- Closes the sloping back of a medical cart's cabinet, where the helper stands.
- Datum: top of the seam with the two side covers. The seam plane slopes 12° inward going down; lengths run down the slope, depths square to it.
- Side covers: outside faces 535 mm apart, seam 510 long.
- Two steel strips carry the cover: their outer faces lie 97 deep, with M5 nuts 100 mm either side of the middle, 120 and 470 down.
- Push handle: a 38 mm tall bar across the back, its near face 153 mm behind the datum and its centre 55 below, both measured level and plumb. Fingers need 50 mm behind it.
- Deck above: its rear edge ends 85 mm behind the datum and 21 below, also level and plumb, just over the cover's top wall.
- Below: the plinth's flat top, 602 mm below the datum, and the sockets for mains, network and USB, 550 below, both measured plumb. The sockets' leads come out to the rear.
- The cover must come off with the handle in place.
- Knees, shoes, disinfectant. 100 a year.

This is a shallow tub, 535 x 510 mm and 100 mm deep, and 100 a year don't pay for an injection mould of that size. It is thermoformed in 3 mm ABS with 2.5° of draft.

The depth follows from the strips: their faces at 97 mm plus the wall give 100 mm, so the back lies flat on them. Four 5.5 mm holes take the screws, all reached from behind.

At the handle's height that leaves about 60 mm for fingers. The two long side edges are swept by 80 mm, which keeps corners away from the helper's knees; the top edge has 8 mm.

The bottom is trimmed open. The cover has no hooks or flanges at its seam, so with the leads below it unplugged and four screws out it can be drawn back and a little down from under the deck's edge, lowered under the handle and taken away. Its top must sink 55 + 19 = 74 mm for that, and its lowest edge stands 83 mm over the plinth. Leads left plugged in would stop it.

The part in CadQuery (millimetres):

```python
"""Rear cover, lying on its seam plane, z = 0. The origin is the top of the seam, at mid-width; Y runs up the slope, Z outward."""

import math
import cadquery as cq

COVER = 3  # wall of the formed covers
HALF_WIDTH = 267.5
BACK_DEPTH = 100
BACK_LENGTH = 510
BACK_CORNER = 80
COVER_EDGE = 8
DRAFT = 2.5  # of the formed covers' walls
STAY_SCREW_X = 100
LOW_STAY_AT = -470
TOP_STAY_AT = -120
SCREW_CLEARANCE = 5.5  # M5


def tan(angle):
    return math.tan(math.radians(angle))


def rear_body(wall=0, below=0):
    """Body of a thermoformed cover, open at z = 0: drafted walls, a rounded top edge. With wall: the room inside."""
    length = BACK_LENGTH + 20
    inset = wall - below * tan(DRAFT)
    return (
        cq.Workplane("XY", origin=(0, -length / 2, -below))
        .rect(2 * (HALF_WIDTH - inset), length - 2 * inset)
        .extrude(BACK_DEPTH - wall + below, taper=DRAFT)
        .faces(">Z").edges("|Y").fillet(BACK_CORNER - wall)
        .faces(">Y").edges("not <Z").fillet(COVER_EDGE - wall)
    )


# the low end is cut off square
low_end = cq.Workplane("XY").box(3 * HALF_WIDTH, 100, 3 * BACK_DEPTH).translate((0, -BACK_LENGTH - 50, 0))

cover = rear_body().cut(rear_body(COVER, 1)).cut(low_end)

rear_cover_holes = [(x, y) for x in (-STAY_SCREW_X, STAY_SCREW_X) for y in (LOW_STAY_AT, TOP_STAY_AT)]
cover = (
    cover.faces(">Z").workplane(origin=(0, 0, BACK_DEPTH))
    .pushPoints(rear_cover_holes)
    .hole(SCREW_CLEARANCE)
)

result = cover
```
